An emergency stop button hangs just below the deck of an outdoor robot, its head pointing outward past the deck's edge. There are two per machine, one at the side and one at the front, 200 a year in all. Design one holder for both.

Datum: the underside of the deck frame, and the plane on which the button's collar sits.
- Button: 22 mm neck, 40 mm head, held by a nut from behind.
- A cover seals on the rear of the mounting face. It is 38 mm high and 46 wide, centred on the button.
- Frame tube to fix it under, 30 mm wide: starts 40 mm behind the collar's plane at the side, 16 mm at the front.
- The track's tread moves 70 mm below the frame.
- A hard slap: 500 N along the button's axis.

One right-angle fold does it: a leg welded under the tube and a face for the button. Laser-cut S235, 3 mm thick, welds straight to the frame.

The cover needs flat metal. With a 3 mm inside radius, the bend ends 6 mm below the frame. Placing the button 25 mm down puts the cover's upper edge exactly there, and the 40 mm head clears the frame's level by 5. The face is 47 mm high, so 3 mm remain below the cover, and 56 wide, so 5 remain on each side.

The leg is 62 mm long. It laps the side tube by 22 mm and passes right across the front one, so the same piece serves both.

A slap of 500 N gives at most 500 x 25 / 84 = 149 MPa, under the yield of 235. The button's hole is 22.3 mm, and the face's free corners are rounded.

The part in CadQuery (millimetres):

```python
"""Stop bracket. The face that is welded under the deck's frame lies on z = 0, and the face that takes the button on y = 0. It is drawn upside down: z runs down from the frame, and y inward from the button's collar."""

import cadquery as cq

STOP_DROP = 25
STOP_BRACKET_W, STOP_BRACKET_L, STOP_BRACKET_H, STOP_BRACKET_T, STOP_BRACKET_R, STOP_BRACKET_CORNER = 56, 62, 47, 3, 3, 6
PANEL_HOLE = 22.3

bracket = (
    cq.Workplane("YZ")
    .polyline([
        (0, 0),
        (STOP_BRACKET_L, 0),
        (STOP_BRACKET_L, STOP_BRACKET_T),
        (STOP_BRACKET_T, STOP_BRACKET_T),
        (STOP_BRACKET_T, STOP_BRACKET_H),
        (0, STOP_BRACKET_H),
    ])
    .close()
    .extrude(STOP_BRACKET_W / 2, both=True)
)

# the bend, outside and inside
bracket = bracket.edges("|X").edges("<Y").edges("<Z").fillet(STOP_BRACKET_R + STOP_BRACKET_T)
bracket = (
    bracket.edges("|X")
    .edges(cq.selectors.NearestToPointSelector((0, STOP_BRACKET_T, STOP_BRACKET_T)))
    .fillet(STOP_BRACKET_R)
)

bracket = bracket.edges("|Y").edges(">Z").fillet(STOP_BRACKET_CORNER)

# for a 22 mm button
bracket = bracket.faces("<Y").workplane(origin=(0, 0, STOP_DROP)).hole(PANEL_HOLE)

result = bracket
```
